When a thruster runs astern, its rotor tries to leave the motor. This piece, on the shaft's forward end, holds it back. 5,000 are needed each year. Distances run forward from the shaft's shoulder.

- Shaft end: 2.97 mm across and 6.9 mm long. It has a notch 2.4 mm long, centred at 3.5 mm, with its flat 1 mm from the axis.
- Bush face, fixed, 0.2 mm behind the shoulder: polymer, from 4.6 to 12 mm across, less three water grooves 0.8 mm wide.
- Round it: a 12.8 mm hole in the mount as far as 1.8 mm, then four screw heads whose inner edges lie 6.75 mm from the axis.
- Load: 40 N against the bush, rubbing at about 2 m/s in water.
- A workshop removes it with a hand key from the side.
- Sea water with silt.

The bush is polymer and runs on water, so the face against it must be smooth and free of rust. Stainless 316 gives that without paint or plating, and the thrust face is turned fine and polished.

The flange is 12 mm across, as large as the bush. Less its 0.3 mm edge and the grooves, 77 mm² bears, so 40 N presses at 0.52 MPa. It is 1.2 mm thick. Behind it the body drops to 10 mm, which clears the screw heads by 1.75 mm.

The 3.00 mm bore slides on the shaft up to the shoulder. Its mouth is chamfered by 0.15 mm, so it seats squarely there.

An M3 thread at 3.5 mm takes a 4 mm dog-point set screw. The point sits in the notch, so the collar is held by shape as well as by friction, and the screw ends flush with the body. The thread is drilled and tapped right through, clear of the flange by 0.8 mm.

The model, in CadQuery:

```python
"""Collar, on the shaft's axis. z runs aft, and the shaft's shoulder is at z = -18.7, so the brief's distances run toward -z from there."""

import cadquery as cq

EDGE = 0.3
WEB_TOP = -17.5
BUSH_FLANGE_D = 12
BUSH_FLANGE = 1
END_PLAY = 0.2
COLLAR_D, COLLAR_LONG, COLLAR_FLANGE, COLLAR_MOUTH = 10, 6.5, 1.2, 0.15
COLLAR_TOP = WEB_TOP - BUSH_FLANGE - END_PLAY
SET_SCREW_D = 3
SET_SCREW_Z = COLLAR_TOP - 3.5
SEAT_D = 3


def collar_outline():
    """The outside of the collar, from its back up to its thrust face."""
    r, flange_r, low, step = COLLAR_D / 2, BUSH_FLANGE_D / 2, COLLAR_TOP - COLLAR_LONG, COLLAR_TOP - COLLAR_FLANGE
    return [(r - EDGE, low), (r, low + EDGE), (r, step), (flange_r, step), (flange_r, COLLAR_TOP - EDGE), (flange_r - EDGE, COLLAR_TOP)]


bore_r = SEAT_D / 2
collar = (
    cq.Workplane("XZ")
    .polyline([
        *collar_outline(), (bore_r + COLLAR_MOUTH, COLLAR_TOP), (bore_r, COLLAR_TOP - COLLAR_MOUTH), (bore_r, COLLAR_TOP - COLLAR_LONG)])
    .close()
    .revolve(360, (0, 0), (0, 1))
)
# The set screw's thread is tapped right through
set_screw = (
    cq.Workplane("ZY", origin=(0, 0, SET_SCREW_Z))
    .circle(SET_SCREW_D / 2)
    .extrude(BUSH_FLANGE_D / 2, both=True)
)

result = collar.cut(set_screw)
```
